- 600 a year, two per robot: one in each flank of the lower arm, as the hard stop of the elbow.
- Struck by a steel pin of 26 mm diameter lying across it, within 2 mm of its middle. Worst blow 40 J, peaking at about 37 kN.
- Behind it lies a polyurethane pad, 24 x 40 and 8 thick, which gives up to 3.2 mm.
- Pad and striker sit in a notch in an aluminium casting, 49 long and 26 wide. Two M4 threads in its floor, 28 apart and centred, are available.
- The pin's surface touches 18 mm above the notch floor.
- Nothing may stand proud of the struck face, even with the pad fully squeezed.

A round pin on soft polyurethane would cut into it. A steel plate spreads the line of contact over the whole pad: 37,000 / (24 × 40) = 39 MPa. The pin itself presses the plate with about 2,100 MPa along their 23 mm line of contact, so I use 42CrMo4 and accept a shallow mark after a full blow.

The 18 mm stack less the 8 mm pad leaves 10 mm of thickness. At 24 x 48 mm the plate slides in the notch with 0.5 mm at each end, so the notch guides it while the pad gives. The M4 screws stay still as the plate sinks. Their counterbores are therefore 7.2 mm deep: 4 for the head and 3.2 for the stroke. That leaves 2.8 mm under the heads, enough to hold the plate on its pad. A simple milled block with 2 mm corners does the job.

CAD program (build123d, mm):

```python
"""Stop striker. z = 0 is the face that lies on the pad, 8 above the notch floor; the pin strikes the face at z = 10."""

import math
from typing import NamedTuple
from build123d import *

CLEARANCE = {3: 3.4, 4: 4.5, 5: 5.5, 6: 6.6, 8: 9, 10: 11, 14: 15.5, 16: 18}
DRILL_POINT = 140


class Holes(NamedTuple):
    """Like holes. Each place stands on the face, with its z out of the metal."""
    places: list
    d: float
    depth: float
    pitch: float = 0  # tapped
    seat: tuple = ()  # counterbore: diameter, depth
    reamed: bool = False

    @property
    def core(self):
        return round(self.d - self.pitch + 0.001, 1) if self.pitch else self.d

    @property
    def drilled(self):
        return self.depth + 3 * self.pitch


def corners(across, along, centre=(0, 0)):
    """Spots at the corners of a rectangle."""
    return [(centre[0] + u * across / 2, centre[1] + v * along / 2) for u, v in ((1, 1), (-1, 1), (-1, -1), (1, -1))]


def place(way, level, spot=(0, 0), spin=0):
    """A place with its z along way ("+X" ... "-Z"), at level on that axis; spot gives the two other coordinates."""
    axis, sign = "XYZ".index(way[1]), int(way[0] + "1")
    origin = [*spot[:axis], level, *spot[axis:]]
    return Location(Plane(origin, x_dir=(0, 1, 0) if axis == 0 else (1, 0, 0), z_dir=[sign * (k == axis) for k in range(3)])) * Rot(0, 0, spin)


def on(way, level, spots):
    return [place(way, level, spot) for spot in spots]


def clear(size, places, thickness, seat=()):
    """Clearance holes through a wall."""
    return Holes(places, CLEARANCE[size], thickness + 0.5, seat=seat)


STRIKER = (24, 48)
STRIKER_T = 10
STRIKER_SPOTS = [(0, -14), (0, 14)]
STRIKER_STROKE = 3.2
STRIKER_HOLES = clear(4, on("+Z", STRIKER_T, STRIKER_SPOTS), STRIKER_T, seat=(8, 4 + STRIKER_STROKE))


def outline(points):
    """A flat face through corners (u, v) or (u, v, radius)."""
    edges, ends = [], []
    for a, b, c in zip(points[-1:] + points[:-1], points, points[1:] + points[:1]):
        corner, radius = Vector(b[:2]), b[2] if len(b) > 2 else 0
        back, ahead = (Vector(a[:2]) - corner).normalized(), (Vector(c[:2]) - corner).normalized()
        half = math.radians(back.get_angle(ahead)) / 2
        ends.append((corner + back * (radius / math.tan(half)), corner + ahead * (radius / math.tan(half))))
        if radius:
            edges.append(Edge.make_three_point_arc(ends[-1][0], corner + (back + ahead).normalized() * (radius / math.sin(half) - radius), ends[-1][1]))
    edges += [Edge.make_line(a[1], b[0]) for a, b in zip(ends, ends[1:] + ends[:1])]
    return upward(Face(Wire(edges)))


def upward(face):
    return face if face.normal_at().Z > 0 else -face


def oblong(across, along, radius=0, centre=(0, 0)):
    return outline([(*spot, radius) for spot in corners(across, along, centre)])


def cut(*bodies):
    add(list(bodies), mode=Mode.SUBTRACT)


def drill(*patterns):
    """Takes the holes out of the piece that is being built, with the drill's point."""
    cutters = []
    for holes in patterns:
        point = holes.core / 2 / math.tan(math.radians(DRILL_POINT / 2))
        mouth = [(holes.seat[0] / 2, 0.5), (holes.seat[0] / 2, -holes.seat[1]), (holes.d / 2, -holes.seat[1])] if holes.seat else [(holes.d / 2, 0.5)]
        side = [(0, 0.5), *mouth, (holes.d / 2, -holes.depth), (holes.core / 2, -holes.depth), (holes.core / 2, -holes.drilled), (0, -holes.drilled - point)]
        cutter = Solid.revolve(Face(Wire.make_polygon([(r, 0, z) for r, z in dict.fromkeys(side)])), 360, Axis.Z)
        cutters += [spot * cutter for spot in holes.places]
    cut(*cutters)


def striker_plan():
    return oblong(*STRIKER, 2)


with BuildPart() as striker:
    extrude(striker_plan(), STRIKER_T)
    drill(STRIKER_HOLES)

result = striker.part
```
